Pips and pulp stay on this part of a citrus juicer while the juice falls into the jug. Heights are from the table, radii from the reamer's axis, in mm.
- It rests on the jug's rim, 79.1 to 81.3 radius, in a plane 139 high at the axis and rising 5.5 degrees to the handle. The handle is 22 wide, with a pocket of 17.8. A jug tube of 20.8 radius stands in the centre.
- A pulp shutter, slotted to match, turns 6 degrees below it. The shutter's floor tops out at 107.0. Its sleeve, 23.0 radius, has hooks that need an edge of 23.3 radius at 122.
- The shutter's sprung knob, 3.4 wide, rises over the handle at radius 90 to 96.5 and needs four stops, 2 degrees apart.
- Reamer arms sweep down to 111.0, out to radius 60.5.
- A loose cover, 1.6 thick and 79.6 in radius, lies flush on top.
- A jammed pip twists it with 1.6 N m.
- 200,000 a year.

Peel oil and hot water point to PP, moulded with a 1.5 mm floor. The floor lies 0.3 mm above the shutter and 2.2 mm below the reamer's arms, which can stir the pulp without touching.

Seventy slots, each 2 mm wide, hold back pips. They are arcs about points 10 mm beside the axis. When the matching shutter turns 6 degrees, its arcs shift by 2 × 10 × sin 3° = 1.05 mm, and every slot narrows evenly to about 1 mm. A collar round the jug's tube gives the hooks their edge.

Twelve ribs centre the rim in the jug with 0.2 mm of clearance. Over the handle runs a tongue with keys 17 mm apart outside, which sit in the pocket. At 90 mm radius they hold the jammed pip's twist with 18 N. The tongue's window has four notches, 1.2 mm deep, for the knob, and ticks beside it. A rebate takes the cover.

The part in FreeCAD (millimetres):

```python
"""Strainer."""

import FreeCAD as App
import Part
from FreeCAD import Vector
from math import cos, hypot, radians, sin, tan

WALL, THIN = 2, 1.5
DRAFT, PLAY = 0.6, 0.3
JUG_WALL = 2.2
WAIST_R = 75
WAIST_Z = 39.5
FLARE = 3.6
RIM_Z, RIM_SLOPE = 139, 5.5
ENGRAVED = 0.3
HANDLE_W = 22
KNEE_X, KNEE_R, RAKE = 117, 19.5, 11.6
SEAM = 20
RIM_H, RIM_WALL, TONGUE_SKIN, KEY_T = 4, 1.7, 1.8, 1.3
SPIGOT_R, SPIGOT_H, SPIGOT_RIBS = 77.5, 4, 12
BASKET_R = 73.3
BASKET_Z = 105.5
BASKET_LEAN = 1.8
BASKET_EDGE = 4.5
SLEEVE_R = 23
COLLAR_TOP = 122
FUNNEL_R = 24.6
SLOT_W, SLOT_ARC, SLOT_RADII, SLOT_ASIDE, SLOT_GROUPS = 2, 21, range(34, 65, 5), 10, 10
KNOB_TOP = 155.5
WINDOW_R = (87, 95.2)
NOTCH_FLANK = 35
SETTINGS = (-3, -1, 1, 3)  # the lever's angles, from coarse to fine
COVER_T = 1.6

ORIGIN, X_AXIS, Y_AXIS, Z_AXIS = Vector(0, 0, 0), Vector(1, 0, 0), Vector(0, 1, 0), Vector(0, 0, 1)


def slope(angle):
    return tan(radians(angle))


def polar(r, angle, start=ORIGIN):
    return start + Vector(r * cos(radians(angle)), r * sin(radians(angle)), 0)


def jug_r(z):
    return WAIST_R + (z - WAIST_Z) * slope(FLARE)


RIM = App.Placement(Vector(0, 0, RIM_Z), App.Rotation(Y_AXIS, -RIM_SLOPE))
KNEE = (KNEE_X, RIM_Z + KNEE_X * slope(RIM_SLOPE))
BACK = App.Placement(Vector(KNEE[0], 0, KNEE[1]), App.Rotation(Y_AXIS, 90 - RAKE))
CHANNEL = HANDLE_W / 2 - JUG_WALL
SIEVE_Z = BASKET_Z + THIN + PLAY


def outline(corners):
    """A polygon; a corner's third number is its radius."""
    points = [Vector(c[0], c[1], 0) for c in corners]
    starts, ends, arcs = [], [], []
    for i, corner in enumerate(corners):
        p = points[i]
        if len(corner) > 2:
            r = corner[2]
            before = (points[i - 1] - p).normalize()
            after = (points[(i + 1) % len(points)] - p).normalize()
            half = before.getAngle(after) / 2
            start, end = p + before * (r / tan(half)), p + after * (r / tan(half))
            middle = p + (before + after).normalize() * (r / sin(half) - r)
            arcs.append(Part.Arc(start, middle, end).toShape())
        else:
            start = end = p
            arcs.append(None)
        starts.append(start)
        ends.append(end)
    edges = []
    for i, arc in enumerate(arcs):
        edges.append(Part.LineSegment(ends[i - 1], starts[i]).toShape())
        if arc:
            edges.append(arc)
    return Part.Wire(edges)


def upright(corners):
    """The outline as a face in the XZ plane."""
    return Part.Face(outline(corners)).rotated(ORIGIN, X_AXIS, 90)


def turned(*corners):
    return upright(corners).revolve(ORIGIN, Z_AXIS, 360)


def wedge(half, z, lean=DRAFT):
    """Two drafted sides: 2 x half apart at height z, and wider above."""
    points = [
        Vector(-200, s * (half + h * slope(lean)), z + h) for s, h in ((1, -50), (1, 50), (-1, 50), (-1, -50))
    ]
    return Part.Face(Part.makePolygon(points + points[:1])).extrude(Vector(400, 0, 0))


def post(d, root, tip):
    """A drafted round post or core pin, d across at its root."""
    return turned((0, root), (d / 2, root), (d / 2 - abs(tip - root) * slope(DRAFT), tip), (0, tip))


def slab(h0, h1):
    """All that lies between two planes parallel to the jug's rim."""
    box = Part.makeBox(400, 400, h1 - h0, Vector(-200, -200, h0))
    box.Placement = RIM
    return box


def layer(r, lean, h0, h1, seam=0):
    """A cone of radius r at the jug's rim, between two planes parallel to that rim; its seam lies at angle seam."""
    cone = turned((0, RIM_Z - 20), (r - 20 * slope(lean), RIM_Z - 20), (r + 20 * slope(lean), RIM_Z + 20), (0, RIM_Z + 20))
    return cone.rotated(ORIGIN, Z_AXIS, seam).common(slab(h0, h1))


def under_rim(rise=0):
    """All that lies under the jug's rim and before the handle's back, or under a skin of rise on them."""
    up, out = rise / cos(radians(RIM_SLOPE)), rise / cos(radians(RAKE))
    x = KNEE_X + (out - up * slope(RAKE)) / (1 + slope(RIM_SLOPE) * slope(RAKE))
    knee = (x, RIM_Z + up + x * slope(RIM_SLOPE), KNEE_R + rise)
    left, low = (-150, RIM_Z + up - 150 * slope(RIM_SLOPE)), (KNEE_X + out + (KNEE[1] + 20) * slope(RAKE), -20)
    side = upright([left, (-150, -20), low, knee])
    return side.translated(Vector(0, 130, 0)).extrude(Vector(0, -260, 0))


def slots():
    """One group of arcs about a point beside the axis: a turn of the shutter narrows each evenly, from 2 to 1."""
    holes = []
    middle, a, w = Vector(0, -SLOT_ASIDE, BASKET_Z - 1), SLOT_ARC / 2, SLOT_W / 2
    for r in SLOT_RADII:
        p = [
            polar(r + w, -a, middle),
            polar(r + w, 0, middle),
            polar(r + w, a, middle),
            polar(w, a + 90, polar(r, a, middle)),
            polar(r - w, a, middle),
            polar(r - w, 0, middle),
            polar(r - w, -a, middle),
            polar(w, -a - 90, polar(r, -a, middle)),
        ]
        arcs = [Part.Arc(p[i], p[i + 1], p[(i + 2) % 8]).toShape() for i in range(0, 8, 2)]
        holes.append(Part.Face(Part.Wire(arcs)).extrude(Vector(0, 0, 6)))
    return Part.makeCompound(holes)


def funnel(out, z=BASKET_Z):
    """The 45 degree mouth under the basket's centre, from height z up, or a cone that lies further out."""
    r = FUNNEL_R + out * hypot(1, 1) - (z - BASKET_Z)
    return turned((0, z), (r, z), (r - 5, z + 5), (0, z + 5))


def basket(inset):
    """The solid outer basket, or what lies inside a wall of inset."""
    top = RIM_Z + 15
    r, z = BASKET_R - inset, BASKET_Z + inset
    return turned((0, z), (r, z, max(BASKET_EDGE - inset, 1)), (r + (top - z) * slope(BASKET_LEAN), top), (0, top))


rim = jug_r(RIM_Z)

# tongue: its top is flat across
run, spread = 2.5, HANDLE_W / 2 - 2.15  # the flare where it meets the rim
sections = []
for depth in (0, 35):
    inset = depth * slope(DRAFT)
    x0 = rim - inset * spread / (hypot(run, spread) + run)
    y0 = HANDLE_W / 2 + 0.15 - inset
    side = [(x0 - run, y0 + spread), (x0, y0, 6 + inset), (KNEE_X + 15, y0)]
    section = outline(side + [(x, -y, *radius) for x, y, *radius in side[::-1]])
    sections.append(section.translated(Vector(0, 0, KNOB_TOP - depth)))
tongue = Part.makeLoft(sections, True, True).common(under_rim(RIM_H)).cut(under_rim())

# keys in the handle's pocket
keys = under_rim(1).common(wedge(CHANNEL - PLAY, RIM_Z)).cut(under_rim(-WALL))
hollow = under_rim(RIM_H - TONGUE_SKIN).common(wedge(CHANNEL - PLAY - KEY_T, RIM_Z, -DRAFT))
below_seam = Part.makeBox(200, 200, 200, Vector(SEAM, -100, -100))
below_seam.Placement = BACK
tongue = (
    tongue.fuse(keys)
    .cut(hollow)
    .cut(below_seam)
    .common(Part.makeBox(100, 400, 400, Vector(SPIGOT_R, -200, -200)))
    .cut(layer(rim - 1, FLARE, -9, 9))
)

rib = Part.makeCylinder(2, 40, Vector(SPIGOT_R, 0, RIM_Z - 20))
ribs = Part.makeCompound(
    [rib.rotated(ORIGIN, Z_AXIS, (180 + 360 * k) / SPIGOT_RIBS) for k in range(SPIGOT_RIBS)]
)
spigot = (
    layer(rim - JUG_WALL - 0.2, FLARE, -SPIGOT_H, 0)
    .common(ribs)
    .fuse(layer(SPIGOT_R, FLARE, -SPIGOT_H, 0, 180 / SPIGOT_RIBS))  # seam under a rib
    .cut(layer(SPIGOT_R - RIM_WALL, -DRAFT, -9, 1))
)

strainer = (
    basket(THIN + PLAY)
    .cut(slab(1, 51))
    .fuse(layer(rim + PLAY, FLARE, 0, RIM_H, 6.5))  # seam inside the tongue's side wall
    .fuse(spigot)
    .fuse(tongue)
    .cut(layer(rim + PLAY - RIM_WALL, FLARE, RIM_H - COVER_T, 9))  # rebate for the cover
    .cut(basket(2 * THIN + PLAY))
    .fuse(post(2 * (SLEEVE_R + PLAY + THIN), SIEVE_Z + 1, COLLAR_TOP))  # collar on which the shutter hangs
    .fuse(funnel(2 * THIN + PLAY, SIEVE_Z))
    .cut(post(2 * (SLEEVE_R + PLAY), COLLAR_TOP, SIEVE_Z))
    .cut(funnel(THIN + PLAY, SIEVE_Z))
)
group = slots()
for k in range(SLOT_GROUPS):
    strainer = strainer.cut(group.rotated(ORIGIN, Z_AXIS, k * 360 / SLOT_GROUPS))

# the lever's window, with a notch for each setting
half = (SETTINGS[1] - SETTINGS[0]) / 2
deep = WINDOW_R[1] * radians(half) * slope(NOTCH_FLANK)
notches = [
    polar(WINDOW_R[1] + deep * (k % 2), SETTINGS[0] + (k - 1) * half, Vector(0, 0, RIM_Z))
    for k in range(2 * len(SETTINGS) + 1)
]
first, last = Vector(WINDOW_R[0], notches[0].y, RIM_Z), Vector(WINDOW_R[0], notches[-1].y, RIM_Z)
window = Part.Face(Part.makePolygon([first, *notches, last, first])).extrude(Vector(0, 0, 20))
strainer = strainer.cut(window)

# ticks
for k, a in enumerate(SETTINGS):
    length = 3.5 - 0.5 * k
    corner = polar(WINDOW_R[0] - 2.5, a, Vector(-length / 2, -0.6, RIM_H - ENGRAVED))
    tick = Part.makeBox(length, 1.2, ENGRAVED, corner)
    tick.Placement = RIM
    strainer = strainer.cut(tick)

result = strainer.removeSplitter()
Part.show(result)
```
